For the trigger circuit of a thyristor: the piece that touches the gate.
- Datum: gate face, a thin metal film on silicon, easily scratched.
- It slides in a plastic cup. The cup's floor lies at z = 0.6 to 1.4 with a 1.5 mm hole; above it is a 3 mm bore.
- A coil spring, 2.8 mm outside and of 0.25 mm wire, presses down with about 1 N. Its lower end sits at z = 2.6 and is soldered to this piece.
- Before assembly the spring pushes it down against the cup's floor, and it must stay in the cup.
- It carries short trigger pulses. The contact is light and never wiped clean, and must last ten years at up to 125 °C.
- 10,000 a year.

A light contact that is never wiped needs a surface that doesn't tarnish, so the pin is gold plated over nickel. The body is brass, which heads cold and takes solder.

The shank is 1.2 mm across, with 0.15 mm of play all round in the cup's hole, and 2.1 mm long. On the gate, the head then stands 0.7 mm above the cup's floor, and the spring presses on the silicon and not on the plastic. The tip's edge is rounded by 0.4 mm, so it doesn't cut the film if the pin leans.

The head is 2.7 mm across and 0.5 thick. It can't pass the 1.5 mm hole, it slides in the 3 mm bore, and it gives the spring's end coil a flat to be soldered to. At 2.25 times the wire's diameter, it forms in one blow.

The part in build123d (millimetres):

```python
"""Contact pin."""

from build123d import *

PIN_D = 1.2
PIN_L = 2.1
PIN_TIP_R = 0.4
PIN_HEAD_D = 2.7
PIN_HEAD_T = 0.5
ON_FLOOR = (Align.CENTER, Align.CENTER, Align.MIN)


def level(z):
    return Plane.XY.offset(z)


with BuildPart() as pin:
    Cylinder(PIN_D / 2, PIN_L, align=ON_FLOOR)
    fillet(pin.edges().sort_by(Axis.Z)[0], PIN_TIP_R)
    with Locations(level(PIN_L)):
        Cylinder(PIN_HEAD_D / 2, PIN_HEAD_T, align=ON_FLOOR)

result = pin.part
```
